Design the rod that carries an air cylinder's load: 1,056 N, push and pull. Measure from its outer tip.

- 0 to 24: M12x1.25 male thread for the customer's clevis, which must be held against turning.
- 34: the cylinder's end at rest. From here inwards run a 16 mm bush and a lip seal. The rod moves outwards by 50.
- 134: front face of the piston, which is 23.5 thick with an 11 mm bore. Air must not leak through that bore; an O-ring 8.5 x 1.5 is available.
- 157.5: the rear rod begins. It has a socket 11 wide and 10 deep, then an M10x1.25 thread down to 28.

The two rods clamp the piston with 10 kN. Dusty air, no oil. 20,000 a year.

Bush and seal want a hard, polished surface. I buy C45 bar already chromed and polished at 15.97 mm, and turn only the ends.

Full diameter starts 32.5 mm from the tip, so the seal never meets the neck. The neck between has two flats, 13 mm apart and 7 mm long, for a spanner.

At 134 the bar steps down to a 10.97 mm pilot, leaving a shoulder against the piston. The pilot runs 9 mm into the rear rod and lines the two up. A groove 6 mm behind the shoulder squeezes the O-ring by 20%.

The M10 stud is 15 mm long. Its weakest place is the 8.2 mm thread relief: 10,000 / 52.8 = 189 MPa. The steps at the outer end are tapered, to spare the lip seal as it passes over them.

CAD program (OpenSCAD, mm):

```openscad
// Front rod.

$fn = 96;

STROKE = 50;
OVERRUN = 0.5;  // extra room for the piston, so that the stroke is never short of its rating
BODY_L = 93 + STROKE;
BREAK = 0.5;  // edge chamfers
SMALL_BREAK = 0.2;
COVER_L = 27.5;
SPIGOT_L = 7;
CORD_GROOVE_W = 2;
CORD_GROOVE_DEPTH = 1.2;
BARREL_L = BODY_L - 2 * COVER_L;
PISTON_L = BARREL_L - 2 * SPIGOT_L - STROKE - OVERRUN;
PISTON_BORE = 11;
ROD = 16;
ROD_D = ROD - 0.03;  // piston-rod bar 16 f7, sold ground, hard-chromed 20 um and polished to Ra 0.2
ROD_THREAD = 12;
ROD_THREAD_L = 24;
ROD_RELIEF_D = 10.2;
RELIEF_L = 2.5;
ROD_KEY = 13;
ROD_KEY_L = 7;
ROD_NECK_D = 15;
ROD_LEAD_L = 1.5;
THREAD_LEAD = 1;
FRONT_OUT = 49;
PILOT_D = PISTON_BORE - 0.03;
PILOT_L = PISTON_L + 9;
PILOT_RING_AT = 6;
STUD = 10;  // M10x1.25, tightened to 20 Nm
STUD_L = 15;
STUD_RELIEF_D = 8.2;
FACE_X = BODY_L / 2;
PISTON_X = (STROKE + OVERRUN) / 2;
FRONT_TIP_X = -FACE_X - FRONT_OUT;
FRONT_L = PISTON_X - PISTON_L / 2 - FRONT_TIP_X;
eps = 0.01;

// Half section through the z axis, from [diameter, z] points.
module section(points) {
    polygon([for (p = points) [p[0] / 2, p[1]]]);
}

module groove(root, outside, width, middle) {
    translate([root / 2, middle - width / 2])
        square([(outside - root) / 2, width]);
}

// Outline of a threaded rod end: tip at z = 0, thread, neck for the spanner, each step with a lead-in for the seal.
function rod_end(length) = [
    [ROD_THREAD - 2 * THREAD_LEAD, 0],
    [ROD_THREAD, THREAD_LEAD],
    [ROD_THREAD, length],
    [ROD_NECK_D - 2 * BREAK, length],
    [ROD_NECK_D, length + ROD_LEAD_L],
    [ROD_NECK_D, length + ROD_KEY_L],
    [ROD_D, length + ROD_KEY_L + ROD_LEAD_L]
];

// Flats for the spanner, on both sides of the neck.
module key_flats(thread_length) {
    for (side = [0, 180])
        rotate([0, 0, side])
            translate([-ROD / 2 - eps, ROD_KEY / 2, thread_length - eps])
                cube([ROD + 2 * eps, ROD, ROD_KEY_L + eps]);
}

PILOT_END = FRONT_L + PILOT_L;
STUD_END = PILOT_END + STUD_L;
ROD_STUD = [
    [PILOT_D, FRONT_L],
    [PILOT_D, PILOT_END - ROD_LEAD_L],
    [STUD, PILOT_END],
    [STUD, STUD_END - THREAD_LEAD],
    [STUD - 2 * THREAD_LEAD, STUD_END]
];

difference() {
    rotate_extrude()
        difference() {
            section(concat(
                [[0, 0]],
                rod_end(ROD_THREAD_L),
                // shoulder that bears on the piston
                [[ROD_D, FRONT_L - SMALL_BREAK], [ROD_D - 2 * SMALL_BREAK, FRONT_L]],
                ROD_STUD,
                [[0, STUD_END]]
            ));
            groove(ROD_RELIEF_D, ROD, RELIEF_L, ROD_THREAD_L - RELIEF_L / 2);
            groove(STUD_RELIEF_D, ROD, RELIEF_L, PILOT_END + RELIEF_L / 2);
            groove(PISTON_BORE - 2 * CORD_GROOVE_DEPTH, ROD, CORD_GROOVE_W, FRONT_L + PILOT_RING_AT);
        }
    key_flats(ROD_THREAD_L);
}
```
